- Softens the webbing sling in which a child of up to 40 kg sits while learning to walk.
- The sling passes between the legs as a U, seen from the side. Its webbing is 50 mm wide.
- Datum: the hip axis. The webbing's upper face is 80 mm below it at the lowest point, its two upright runs are 124 mm apart inside, and the bends have an inside radius of 59 mm.
- Load: 400 N when the child hangs free, less while walking.
- The thighs swing past on both sides at every step.
- It must come off for washing. Sweat, urine and disinfectant reach it.
- 100 a year.

Bare webbing would cut in at its edges. The pad is 64 mm wide, so 7 mm of foam stands past the webbing on each side and covers them. I go no wider, because the thighs pass there. The extra width hardly lowers the mean pressure, because the pad's own thickness shortens the seat from 124 to 100 mm: 400 N gives 65 kPa on the bare webbing and still 62.5 kPa on the pad. That is firm, so hanging free should be brief.

The foam is 12 mm thick and closed-cell with a skin, so that it does not soak up liquids. It leaves 100 mm between the upright runs for the child. Both ends come up to the height of the hip axis, past the bends, where the load has turned into a sideways squeeze.

It starts as a flat strip about 215 mm long, cut from sheet, and takes the U from the sling. Hook-and-loop tape holds it, so it peels off for washing.

The part in build123d (millimetres):

```python
"""Saddle pad."""

import math
from build123d import *

HIP_X = -334
HIP_Z = 535
BACK_X = -128
BACK_T = 5
PELVIS_PAD = (90, 120, 70)
CUSHION = (200, 120, 58)
SLING_DROP = 80
SLING_R = 60
SADDLE_PAD = (64, 12)
WEB = 2
BELT_X = -388


def about(middle, half):
    return middle - half, middle + half


def path(points, close=False):
    """Lines through (x, y); a third number rounds that corner, or chamfers it if negative."""
    corners = []
    for k, point in enumerate(points):
        here = Vector(*point[:2])
        if len(point) < 3:
            corners.append([here])
            continue
        a, b = ((Vector(*points[j % len(points)][:2]) - here).normalized() for j in (k - 1, k + 1))
        half, r = math.radians(a.get_angle(b)) / 2, point[2]
        reach = r / math.tan(half) if r > 0 else -r
        middle = [here + (a + b).normalized() * (r / math.sin(half) - r)] if r > 0 else []
        corners.append([here + a * reach, *middle, here + b * reach])
    edges = []
    for k, corner in enumerate(corners):
        if len(corner) > 1:
            edges.append(Edge.make_three_point_arc(*corner) if len(corner) == 3 else Edge.make_line(*corner))
        onward = corners[(k + 1) % len(corners)][0]
        if (close or k + 1 < len(corners)) and (onward - corner[-1]).length > 1e-6:
            edges.append(Edge.make_line(corner[-1], onward))
    return Wire(edges)


def outline(points):
    return Face(path(points, close=True))


def beside(points, gap):
    """The open path that runs gap to the left of this one."""
    ways = [(Vector(*b[:2]) - Vector(*a[:2])).normalized() for a, b in zip(points, points[1:])]
    moved = []
    for point, a, b in zip(points, ways[:1] + ways, ways + ways[-1:]):
        spot = Vector(*point[:2]) + Vector(-a.Y - b.Y, a.X + b.X) * (gap / (1 + a.dot(b)))
        moved.append((spot.X, spot.Y, *(r - math.copysign(1, a.cross(b).Z) * gap for r in point[2:])))
    return moved


def band(points, thickness):
    """The section of a bent strip with this middle line."""
    return outline(beside(points, -thickness / 2) + beside(points, thickness / 2)[::-1])


def prism(face, plane, start, end, mode=Mode.ADD):
    extrude(plane.offset(start) * face, amount=end - start, dir=plane.z_dir, mode=mode)


BAND_X = BACK_X - BACK_T - PELVIS_PAD[2] - CUSHION[2] - WEB / 2
SLING_X, SLING_Z = (BAND_X - WEB, BELT_X - WEB), HIP_Z - SLING_DROP - WEB / 2


def sling_path(rear, front):
    """Under the child, from one height behind to another in front; in x and z from the hip axis."""
    return [(x - HIP_X, z - HIP_Z, *r) for x, z, *r in ((SLING_X[0], rear), (SLING_X[0], SLING_Z, SLING_R), (SLING_X[1], SLING_Z, SLING_R), (SLING_X[1], front))]


width, t = SADDLE_PAD
with BuildPart() as pad:
    prism(band(beside(sling_path(HIP_Z, HIP_Z), -(WEB + t) / 2), t), Plane.XZ, *about(0, width / 2))

result = pad.part
```
